Each robot station has two tool racks, and each rack needs a horizontal member at the top and another at the foot: 2000 a year for 500 stations.

Measure from the middle of the member, y along it and x across.
- Two side plates, 15 mm thick and 80 mm wide, stand between top and foot, centred at y = ±302.5. Their ends have M6 threads 12 mm deep at x = ±25.
- Corner brackets bring M6 screws at x = ±15, y = ±255.
- On top, three tool holders sit at y = 0 and ±260, each with four M6 screws at x = ±25 and 22 mm either side of its centre.
- The foot is held to the table by four M8 bolts at x = ±19, y = ±210.

A holder carries up to 3.5 kg, 118 mm in front of the centreline. The robot docks here, so sag should stay below 0.2 mm. Workshop dust.

Top and foot can be one piece if it carries both hole patterns. The few unused holes cost less than a second part number, so I use the same bar twice, with the foot turned over.

It is 6061 flat bar, 80 x 20 mm, sawn to 620 mm, drilled and tapped. The section as sold needs no milling.

The 20 mm thickness gives the holder screws blind M6 threads 13.5 mm deep. At the ends, 10 mm deep counterbores sink the M6 heads and leave 10 mm under them, so a 20 mm screw reaches 10 mm into the side plate.

Sag is no concern: 34 N at the middle of the 590 mm span bends the bar 0.04 mm, and the 118 mm overhang twists it enough to lower the tool by about another 0.02 mm. The bracket threads and the 9 mm table holes go right through.

The part in build123d (millimetres):

```python
"""Rack bar. Top and foot of a rack; the foot lies upside down."""

import math
from typing import NamedTuple
from build123d import *

PITCH = {2: 0.4, 2.5: 0.45, 3: 0.5, 4: 0.7, 5: 0.8, 6: 1, 8: 1.25}
CLEARANCE = {2: 2.4, 2.5: 2.9, 3: 3.4, 4: 4.5, 5: 5.5, 6: 6.6, 8: 9}
HEAD_SINK = 0.15
DOCK_PITCH = 260
RACK_WIDTH = 80
RACK_LENGTH = 620
RACK_BAR = 20
UPRIGHT = 15
GUSSET_SCREWS = (15, 40)
NEST_SCREWS, TABLE_BOLTS, UPRIGHT_SCREWS = (50, 44), (38, 420), 50
UP = (Align.CENTER, Align.CENTER, Align.MIN)
DOWN = (Align.CENTER, Align.CENTER, Align.MAX)


class Arc(NamedTuple):
    """In an outline: the next corner is reached on an arc through this point."""

    x: float
    y: float


def broken(corners):
    """An outline in which each corner (x, y, c) has a chamfer of c."""
    points = []
    for k, corner in enumerate(corners):
        if len(corner) == 2:
            points.append(corner)
            continue
        here = Vector(*corner[:2])
        for other in (corners[k - 1], corners[(k + 1) % len(corners)]):
            cut = here + (Vector(*other[:2]) - here).normalized() * corner[2]
            points.append((cut.X, cut.Y))
    return points


def outline(corners, plane=Plane.XZ):
    """A closed sketch of lines and arcs; on Plane.XZ it is the half section (radius, z) of a round piece."""
    points = broken(corners)
    with BuildSketch(plane) as sketch:
        with BuildLine():
            for a, b, c in zip(points, points[1:] + points[:1], points[2:] + points[:2]):
                if isinstance(b, Arc):
                    ThreePointArc(a, tuple(b), c)
                elif not isinstance(a, Arc):
                    Line(a, b)
        make_face()
    return sketch.sketch


def grid(dx, dy, z, x0=0, y0=0):
    return [Pos(x0 + x * dx / 2, y0 + y * dy / 2, z) for y in (-1, 1) for x in (-1, 1)]


class Holes(NamedTuple):
    """Like holes, each drilled along -z of its place."""

    places: list
    d: float
    depth: float
    kind: str = "drilled"  # or tapped, reamed, flat
    blind: bool = False
    counterbore: tuple = ()
    pitch: float = 0
    countersink: float = 0

    @property
    def lead(self):
        return self.pitch or PITCH[self.d]

    @property
    def pilot(self):
        """The drill's diameter, and how deep its full diameter goes."""
        if self.kind == "tapped":
            return round((self.d - self.lead) * 20) / 20, self.depth + 2 * self.lead * self.blind
        return (self.d - 0.2, self.depth + self.blind) if self.kind == "reamed" else (self.d, self.depth)

    @property
    def seats(self):
        """Where the screws' heads bear."""
        return [place * Pos(0, 0, -self.counterbore[1] if self.counterbore else -HEAD_SINK if self.countersink else 0) for place in self.places]


def drill(*patterns):
    """Cuts hole patterns in the part that is being built."""
    for holes in patterns:
        d, depth = holes.pilot
        with Locations(*[place * Pos(0, 0, 0.01) for place in holes.places]):
            Cylinder(holes.d / 2, holes.depth + (0.01 if holes.blind else 0.3), align=DOWN, mode=Mode.SUBTRACT)
            if holes.counterbore:
                Cylinder(holes.counterbore[0] / 2, holes.counterbore[1] + 0.01, align=DOWN, mode=Mode.SUBTRACT)
            if holes.countersink:
                Cone(0, holes.countersink / 2 + 0.01, holes.countersink / 2 + 0.01, align=DOWN, mode=Mode.SUBTRACT)
            if holes.blind and holes.kind != "flat":
                point = outline([(0, 0), (d / 2, 0), (d / 2, -depth), (0, -depth - d / 2 * math.tan(math.radians(20)))])
                add(Solid.revolve(point.face(), 360, Axis.Z), mode=Mode.SUBTRACT)


UPRIGHT_Y = RACK_LENGTH / 2 - UPRIGHT
BAR_BOLTS = Holes(grid(UPRIGHT_SCREWS, RACK_LENGTH - UPRIGHT, RACK_BAR), CLEARANCE[6], RACK_BAR, counterbore=(11, 10))
BAR_HOLES = [BAR_BOLTS, Holes(grid(*TABLE_BOLTS, RACK_BAR), CLEARANCE[8], RACK_BAR),
             Holes(grid(2 * GUSSET_SCREWS[0], 2 * (UPRIGHT_Y - GUSSET_SCREWS[1]), RACK_BAR), 6, RACK_BAR, "tapped"),
             Holes([place for k in (-1, 0, 1) for place in grid(*NEST_SCREWS, RACK_BAR, 0, k * DOCK_PITCH)], 6, 13.5, "tapped", True)]

with BuildPart() as bar:
    Box(RACK_WIDTH, RACK_LENGTH, RACK_BAR, align=UP)
    drill(*BAR_HOLES)

result = bar.part
```
